The filler cap of a 20-litre spray tank needs a seal that stays with the cap when it is unscrewed.

Heights are measured down from the underside of the cap's roof.
- A round rib on the roof, 78.6 mm outside and 1.5 mm high, is there to hold the seal.
- The cap's skirt is 100 mm inside at the roof.
- The neck's mouth is 78 mm across. Its flat lip reaches out to 87.6 mm, where the outer edge begins to round off.
- With the cap screwed home, the lip stands 1.6 mm below the roof.
- The cap is closed by hand, many times a day, and the seal slides on the lip as it turns.
- It meets water-based crop spray, sun, and -20 to 55 °C.
- Make 200 a year.

A flat ring is enough here, because the lip is flat and the cap presses straight down on it. I cut it from 2 mm EPDM sheet with a steel-rule die. EPDM stands up to water-based spray and weather, though it would swell in mineral oil.

The closed gap is 1.6 mm, so the ring is squeezed by 0.4 mm, a fifth of its thickness. The bore is 78 mm. Stretched over the 78.6 mm rib, it grips and stays in the cap. The rib is lower than the squeezed ring, so it doesn't touch the lip.

The outside is 97.6 mm. That covers the whole 4.8 mm width of the lip and leaves about 1 mm to the skirt all round, where the rubber can bulge.

The model, in build123d:

```python
"""Cap gasket."""

from build123d import *

CUT = Mode.SUBTRACT
UP = (Align.CENTER, Align.CENTER, Align.MIN)
NECK_D = 97.6
NECK_MOUTH = 78
GASKET_T = 2


def rod(d, start, end, at=((0, 0),), plane=Plane.XY, mode=Mode.ADD):
    """Cylinders square to a plane, from one height above it to another."""
    with Locations(plane.offset(min(start, end))), Locations(*at):
        Cylinder(d / 2, abs(end - start), align=UP, mode=mode)


def hole(d, start, end, at=((0, 0),), plane=Plane.XY):
    rod(d, start, end, at, plane, CUT)


d = NECK_D
bore = NECK_MOUTH
length = GASKET_T

with BuildPart() as part:
    rod(d, 0, length)
    hole(bore, 0, length)

result = part.part
```
